- Carries a 120 mm fan under a finned heat sink and leads the fan's air out at the rear of a bench instrument.
- Datum: the fan's axis and the underside of the chassis plate above. Rearward and up are positive.
- Heat sink: fins 115.4 mm wide, from -68 to +90 mm, hanging down to -42.5 mm.
- Chassis: four M4 screws rise into the sink at x = ±68.5 mm, y = -58 and +76 mm. The side walls' inner faces are at x = ±75.5 mm, with a 1.5 mm radius under the plate.
- Rear panel: front face at +126.3 mm, with air slots 123 mm wide between -5 and -49 mm.
- Fan: 0.3 kg, 38 mm deep, four M4 screws on a 105 mm square. It blows upward and must be replaceable from below.
- The sink may reach 85 °C before its cut-out acts.
- Yearly need: 1,500.

An open channel with one closed end does this job, and it folds from a single blank. At 1,500 a year, laser-cut 1 mm galvanised sheet needs no dedicated tool, and 85 °C doesn't trouble it.

The floor lies 7 mm below the fins, so air from the 112 mm opening can spread to fins that reach beyond it. The front wall stands 1 mm from the sink and turns the air to the rear. It is 118 mm wide between side walls 122 mm apart, which keeps its bend clear of theirs at the corners.

The flanges end at x = ±74 mm, where the radius inside the chassis begins, so they lie flat against the plate. Their 4.5 mm holes sit midway on the flat strip, and the same four screws hold sink, chassis and duct. Four 5.4 mm holes in the floor take press nuts, so the fan's screws can be undone from below. They stay almost 5 mm from the bends, which would otherwise distort them.

CAD program (CadQuery, mm):

```python
"""Duct. The fan's axis stands at x = 0, y = 42, and the underside of the chassis plate lies at z = 154.5; y runs rearward and z up."""

import math
import cadquery as cq


def both(*spots): return [(s * x, y) for x, y in spots for s in (1, -1)]


MID = 42
SINK_TOP = 168
SINK_BASE = 12
SINK_Y = (-26, 132)
SINK_SCREWS = both((68.5, -58), (68.5, 76))
SHEET = 1.5
THIN = 1
CHASSIS_HALF = 77
PANEL_Y = 169.8
CHASSIS_TOP = SINK_TOP - SINK_BASE
DUCT_Z = 104
DUCT_HALF = 62
FAN = 120
FAN_PITCH = 105


def folded(plane, points, t, start, end):
    """Sheet t thick, bent along the middle line through points with an inner radius of t."""
    points = [cq.Vector(*p) for p in points]
    normals = [cq.Vector(0, 0, 1).cross(b - a).normalized() for a, b in zip(points, points[1:])]
    mitres = [(a + b) * (t / 2 / (1 + a.dot(b))) for a, b in zip(normals[:1] + normals, normals + normals[-1:])]
    outline = [p - m for p, m in zip(points, mitres)] + [p + m for p, m in zip(points, mitres)][::-1]
    sheet = cq.Workplane(plane).workplane(offset=start).polyline(outline).close().extrude(end - start)
    for p, m, a, b in zip(points[1:], mitres[1:], normals, normals[1:]):
        for s, r in ((1, t), (-1, 2 * t)):
            corner = p + m * math.copysign(1, s * a.cross(b).z)
            middle = plane.toWorldCoords((corner.x, corner.y, (start + end) / 2))
            sheet = sheet.edges(cq.selectors.NearestToPointSelector(middle.toTuple())).fillet(r)
    return sheet


def hat(top, half, foot, brim, t, y0, y1):
    """A channel with both edges bent outward, given by its outer sizes; top and foot are its middle planes."""
    x = half - t / 2
    return folded(cq.Plane.named("XZ"), [(-brim, foot), (-x, foot), (-x, top), (x, top), (x, foot), (brim, foot)], t, -y1, -y0)


FAN_SCREWS = [(x, MID + y) for x, y in both((FAN_PITCH / 2, -FAN_PITCH / 2), (FAN_PITCH / 2, FAN_PITCH / 2))]

front, flange, neck = SINK_Y[0] - 1.5, CHASSIS_TOP - SHEET - THIN / 2, DUCT_HALF - 2 * THIN - 1
duct = hat(DUCT_Z + THIN / 2, DUCT_HALF, flange, CHASSIS_HALF - 2 * SHEET, THIN, front + 2, PANEL_Y - 3.5)
duct = duct.union(
    folded(cq.Plane.named("YZ"), [(front + 2, DUCT_Z + THIN / 2), (front, DUCT_Z + THIN / 2), (front, flange)], THIN, -neck, neck)
)
duct = duct.cut(
    cq.Workplane("XY", origin=(0, 0, DUCT_Z))
    .pushPoints([(0, MID)]).circle(FAN / 2 - 4)
    .pushPoints(FAN_SCREWS).circle(2.7)
    .extrude(THIN)
)
duct = duct.cut(
    cq.Workplane("XY", origin=(0, 0, flange - THIN / 2))
    .pushPoints([(x, MID + y) for x, y in SINK_SCREWS])
    .circle(2.25)
    .extrude(THIN)
)

result = duct
```
